Six push buttons on a welding robot's bracket need a carrier that can be wired on the bench and then fitted as one unit.

- The bracket has a recess 105.1 x 22.6 mm with round ends, 3 mm deep, with a narrow ledge and a soft gasket below. Nothing but the buttons may stand proud. Positions are from the recess's centre.
- Buttons: thread M10 x 0.75, 8 mm long, heads Ø12.5. They are soldered to one board, at ±8.25, ±24.75 and ±41.25 mm on the centreline.
- Threads for M2 screws in the bracket: at -33, 0 and +33 mm along, ±8 mm across.
- It must press the gasket evenly and bear a gloved thumb, spatter and grinding dust.
- Yearly need: 500.

The recess sets a flat plate 3 mm thick, 104.5 x 22 mm with round ends, which leaves 0.3 mm all round. Its outline is laser cut from 6061 sheet; the holes are machined afterwards, because they need threads and countersinks. Tumbling breaks the edges, and anodising protects the face.

The buttons screw straight into the plate. Three millimetres give four turns of the 0.75 mm thread, and no nuts are needed behind, where the board sits.

The six M2 screws stand between the buttons of each pair, so each clears the button heads by about 3 mm, and they spread the pressure over the gasket's length. Their heads are countersunk to Ø4.5 and lie flush. That leaves only 0.75 mm of metal to the plate's edge.

The part in OpenSCAD (millimetres):

```openscad
// Key panel; the recess's centre lies at x = 76.25, y = 0, and the outer face is at z = 3.

$fn = 96;
eps = 0.01;

CLEAR_2 = 2.4;
KEYS = 6;
KEY_FIRST = 35;
KEY_PITCH = 16.5;
KEY_M = 10;
PANEL_W = 22;
PANEL_T = 3;
PANEL_SCREW_V = 8;

KEY_S = [for (k = [0 : KEYS - 1]) KEY_FIRST + k * KEY_PITCH];
PANEL_SCREWS = [for (k = [0 : 2 : KEYS - 1], way = [-1, 1]) [KEY_S[k] + KEY_PITCH / 2, way * PANEL_SCREW_V]];

// A through hole down -z; sink is the diameter of a countersink.
module drilled(d, depth, sink = 0) {
    mouth = sink > 0
        ? [[sink / 2 + eps, eps], [d / 2, (d - sink) / 2]]
        : [[d / 2, eps]];
    rotate_extrude()
        polygon(concat([[0, eps]], mouth, [[d / 2, -depth - eps], [0, -depth - eps]]));
}

difference() {
    linear_extrude(PANEL_T)
        hull()
            for (s = [KEY_S[0], KEY_S[KEYS - 1]])
                translate([s, 0]) circle(d = PANEL_W);

    for (s = KEY_S)
        translate([s, 0, PANEL_T]) drilled(KEY_M, PANEL_T);

    for (p = PANEL_SCREWS)
        translate([p[0], p[1], PANEL_T]) drilled(CLEAR_2, PANEL_T, sink = 4.5);
}
```
